- Needed: 100 a year, to tie together the two cheeks of a grab's tine bracket just above the hinge.
- Datum: hinge axis and the bracket's middle plane. The cheeks are 20 mm thick, with inner faces 80 mm from that plane.
- A 120 mm hinge sleeve runs through both cheeks on the hinge axis. The rib stands on it.
- The rib's lower face lies 47 mm from the hinge axis; its normal points outward and 33° up. The rib rises toward the grab's centre.
- Each cheek has a slot for a tab, 71 mm along the rib and 16 mm across. Its middle is 54.5 mm from the hinge axis along that normal, and 115 mm up the rib from the normal.
- A swinging cylinder passes above: stay within 240 mm of the hinge axis.
- The tine's ears swing past outside the cheeks, with inner faces 130 mm from the middle plane.
- The sleeve passes up to 315 kN into the cheeks, which must stay parallel. The rib also sets their spacing while they are welded.
- Outdoors, wet and gritty.

This piece is a spacer first and a stiffener second, so a flat plate does it: 15 mm S355, laser cut.

The body is 160 mm wide, exactly the room between the cheeks, and its shoulders set their distance without a separate jig. A tab 70 mm long on each side goes through the cheek and stands 20 mm proud, which leaves an edge to weld round from outside. It ends 120 mm from the middle plane, 10 mm clear of the tine's ears. One outer corner of each tab is rounded at R15.

The lower end stops 37 mm from the foot of the hinge's normal. There the plate's lower edge just touches the 120 mm sleeve, since √(60² − 47²) = 37, and the wedge beside it takes the weld.

The top edge lies 190 mm from the same foot, with a round bump of R22 in its middle. Its crest is about 214 mm from the hinge axis, clear of the cylinder.

The part in build123d (millimetres):

```python
"""Sleeve rib. Stands on the hinge sleeve, and is tabbed through both cheeks.

The origin is on the lower face, at the foot of the normal from the hinge axis, 47 from that axis.
X points down the rib, Y along the hinge, and Z out of the upper face.
"""

import math
from build123d import *

CHEEK_IN, CHEEK_T = 80, 20
CHEEK_OUT = CHEEK_IN + CHEEK_T
LOBE_NORMAL = 33
BAR_T = 20
RIB_T, RIB_OFFSET, RIB_TOP, RIB_TAB, RIB_BUMP_R = 15, 47, -190, (-150, -80), 22
SLEEVE_D = 120


def way(angle):
    return Vector(math.cos(math.radians(angle)), math.sin(math.radians(angle)))


def station(edge, point):
    return point.dot(way(edge[0] - 90))


def reach(edge, centre, radius):
    """Where an edge runs into a circle, as a place along the edge."""
    return station(edge, centre) - math.sqrt(radius**2 - (edge[1] - centre.dot(way(edge[0]))) ** 2)


def both_sides(half):
    """A symmetric outline from its corners on one side of the X axis."""
    return [*half, *[(x, -y) for x, y in reversed(half) if y]]


def corners_at(sketch, *points):
    return [sketch.vertices().sort_by_distance(p)[0] for p in points]


RIB = (LOBE_NORMAL, RIB_OFFSET)

foot, tab_end = reach(RIB, Vector(), SLEEVE_D / 2), CHEEK_OUT + BAR_T
with BuildPart() as rib:
    with BuildSketch() as outline:
        Polygon(*both_sides([(foot, CHEEK_IN), (RIB_TAB[1], CHEEK_IN), (RIB_TAB[1], tab_end), (RIB_TAB[0], tab_end),
                             (RIB_TAB[0], CHEEK_IN), (RIB_TOP, CHEEK_IN)]), align=None)
        fillet(corners_at(outline, (RIB_TAB[0], tab_end), (RIB_TAB[0], -tab_end)), RIB_T)
        with Locations((RIB_TOP + RIB_BUMP_R / 3, 0)):
            Circle(RIB_BUMP_R)
    extrude(amount=RIB_T, dir=(0, 0, 1))

result = rib.part
```
